Please design the road wheel of an indoor delivery cart, twelve a year, one pattern for all corners. Datum: the wheel's middle on its axis, z outward.

The 12 mm axle lies 120 mm above the floor. Two flanged bushes, 14 mm outside, 15 long with 1 mm flanges, carry the wheel between a shoulder at z -36 and a washer at z 14.3. At the rear, a driving ring enters from inside as far as z -19. It is 48 mm inside and 58 mm outside, with six slots 3.4 mm wide, open to z -33.5; their mouths flare from z -21.5 to 8.5 mm at the ring's end.

A decorative disc, 199 mm across, sits at z 29. Its three posts end at z 13, on a 42 mm radius, and take 3.5 mm screws from behind.

Stay within 40 mm either side of the middle. Each wheel carries up to 262 N and 11 N m, at 84 rpm on smooth floors.

The axle height fixes the radius at 120 mm. The rest is a light shell that carries 262 N and takes its torque near the hub. At twelve a year it is printed in PA12, tread and hub in one piece, and the hub is then reamed to 14 mm for the bushes.

The tread is 70 mm wide and 3.5 mm thick, with shallow grooves. A 2.5 mm disc joins it to the hub, and six ribs, 3 mm thick, back the disc.

The same ribs are the drive: they stand 14 mm deep in the ring's six slots, and past the flared mouths they have 0.2 mm on each side, over 11.5 mm of depth. At 11 N m and 26.5 mm radius each rib takes 69 N, about 1.2 MPa on the 5 by 11.5 mm of flank that bears. On the front wheels the ribs only stiffen the disc.

A ledge at z 29 seats the decorative disc inside the rim.

The part in FreeCAD (millimetres):

```python
"""Wheel."""

import math
import FreeCAD as App
import Part
from FreeCAD import Vector

WHEEL_R = 120
WHEEL_W = 70
HUB_OUT = 13
RIM_R, TRIM_SEAT, SPOKES, TRIM_SCREW_R = 100, 29, 6, 42
TREAD_BLOCKS = 48
WHEEL_RIB = 3
BUSH_OD = 14
CLEAR = {2.5: 2.9, 2.9: 3.2, 3.5: 3.9, 4: 4.5, 4.2: 4.5, 6: 6.6}
ORIGIN = Vector(0, 0, 0)
UP = Vector(0, 0, 1)
DOWN = Vector(0, 0, -1)


def polar(r, degrees):
    return r * math.cos(math.radians(degrees)), r * math.sin(math.radians(degrees))


def lines(*points):
    """Straight edges through these (x, z) points."""
    return Part.makePolygon([Vector(x, 0, z) for x, z in points]).Edges


def arc(x, z, radius, start, end):
    """An arc about (x, z), from one angle to another."""
    points = [polar(radius, a) for a in (start, (start + end) / 2, end)]
    return Part.Arc(*[Vector(x + dx, 0, z + dz) for dx, dz in points]).toShape()


def holes(points, d, depth, way=DOWN):
    """Cutters for holes from these points along this way."""
    return [Part.makeCylinder(d / 2, depth, Vector(*p), way) for p in points]


TRIM_SCREWS = [polar(TRIM_SCREW_R, 180 / SPOKES + k * 120) for k in range(3)]

w, r, bore = WHEEL_W / 2, WHEEL_R, BUSH_OD / 2

# outside of the rim, with its three grooves
tread = [(r, 12 - w)]
for z in (-12, 0, 12):
    tread += [(r, z - 1.5), (r - 1.2, z - 1.5), (r - 1.2, z + 1.5), (r, z + 1.5)]
tread.append((r, w - 12))

section = lines((bore + 0.5, -w), (14, -w), (14, HUB_OUT - 2.5), (RIM_R - 9.5, HUB_OUT - 2.5),
                (RIM_R - 9.5, TRIM_SEAT - 2.5), (RIM_R + 2.5, TRIM_SEAT - 2.5),
                (RIM_R + 2.5, w - 2.5), (r - 12.5, w - 2.5))
section.append(arc(r - 12.5, w - 11.5, 9, 90, 0))
section += lines((r - 3.5, w - 11.5), (r - 3.5, 11.5 - w))
section.append(arc(r - 12.5, 11.5 - w, 9, 0, -90))
section += lines((r - 12.5, 2.5 - w), (RIM_R - 4, 2.5 - w), (RIM_R - 4, -w), (r - 12, -w))
section.append(arc(r - 12, 12 - w, 12, -90, 0))
section += lines(*tread)
section.append(arc(r - 12, w - 12, 12, 0, 90))
section += lines((r - 12, w), (RIM_R, w), (RIM_R, TRIM_SEAT), (RIM_R - 12, TRIM_SEAT),
                 (RIM_R - 12, HUB_OUT), (bore + 0.5, HUB_OUT), (bore, HUB_OUT - 0.5),
                 (bore, 0.5 - w), (bore + 0.5, -w))
wheel = Part.Face(Part.Wire(section)).revolve(ORIGIN, UP, 360)

# ribs
profile = [(13, 2 - w), (40, 2 - w), (70, -16), (r - 2.5, -16), (r - 2.5, HUB_OUT - 2),
           (13, HUB_OUT - 2), (13, 2 - w)]
rib = Part.Face(Part.makePolygon([Vector(x, -WHEEL_RIB / 2, z) for x, z in profile]))
rib = rib.extrude(Vector(0, WHEEL_RIB, 0))
wheel = wheel.fuse([rib.rotated(ORIGIN, UP, k * 360 / SPOKES) for k in range(SPOKES)]).removeSplitter()

cutters = []
for z in (-24, 24):
    notch = Part.makeBox(2.4, 3, 14, Vector(r - 1.2, -1.5, z - 7))
    cutters += [notch.rotated(ORIGIN, UP, (k + 0.5) * 360 / TREAD_BLOCKS) for k in range(TREAD_BLOCKS)]
cutters += holes([(*p, HUB_OUT) for p in TRIM_SCREWS], CLEAR[3.5], 3)

result = wheel.cut(cutters)
Part.show(result)
```
